Design a removable strip that closes the underside of a lift's runway, an inverted steel trough. It keeps the side walls at their distance. One strip of the three also carries the hydraulic cylinder's free end.

Interfaces, from the trough's middle:
- Two flat seats face down at the same level, with holes for M8 bolts at 220 mm to each side. One seat is flat from 192 to 241 mm, where a bend begins.
- The cylinder's support is welded on at the middle of one strip. It is 100 mm long and brings 250 N down.
- Under the seats there are 47 mm to the floor, for strip and bolt heads together.
- The strip must come off from below, so that the cylinder can be let down.
- The strip may sag 2 mm at most. Salt water drips on it.

Quantity: 3,000 a year, all alike.

The cylinder's weight sets the section. A 40 x 8 mm flat in S235, bolted at 440 mm pitch, bends to 64 MPa under 250 N at the middle and sags about 1.2 mm. A 6 mm flat would sag nearly 3 mm, over the limit.

The strip is 480 mm long, so each end stands 20 mm past its bolt. It stops at 240 mm from the middle, just before the bend, and lies flat on its seat. Strip and M8 heads hang about 16 mm below the seats, which leaves 31 mm to the floor.

Both 9 mm holes are laser-cut with the outline, as they are wider than the plate is thick. The corners are rounded 5 mm, since fitters handle the strip overhead. It is powder coated. All three strips are the same; the support is simply welded to one of them.

CAD program (FreeCAD, mm):

```python
"""Bolted tie."""

import FreeCAD as App
import Part
from FreeCAD import Vector

RAIL_RISE = 8
TIE_W = 40
TIE_PITCH = 440  # the power runway's ties are bolted, so that the cylinder drops out below
SIDES = (-1, 1)
w = TIE_W
h = TIE_PITCH + TIE_W
t = RAIL_RISE
holes = [(0, side * TIE_PITCH / 2) for side in SIDES]
hole_d = 9
corner = 5

tie = Part.makeBox(w, h, t, Vector(-w / 2, -h / 2, 0))
upright = [e for e in tie.Edges if e.BoundBox.ZLength > t / 2]
tie = tie.makeFillet(corner, upright)

drills = [Part.makeCylinder(hole_d / 2, t + 2, Vector(x, y, -1)) for x, y in holes]
result = tie.cut(drills)

Part.show(result)
```
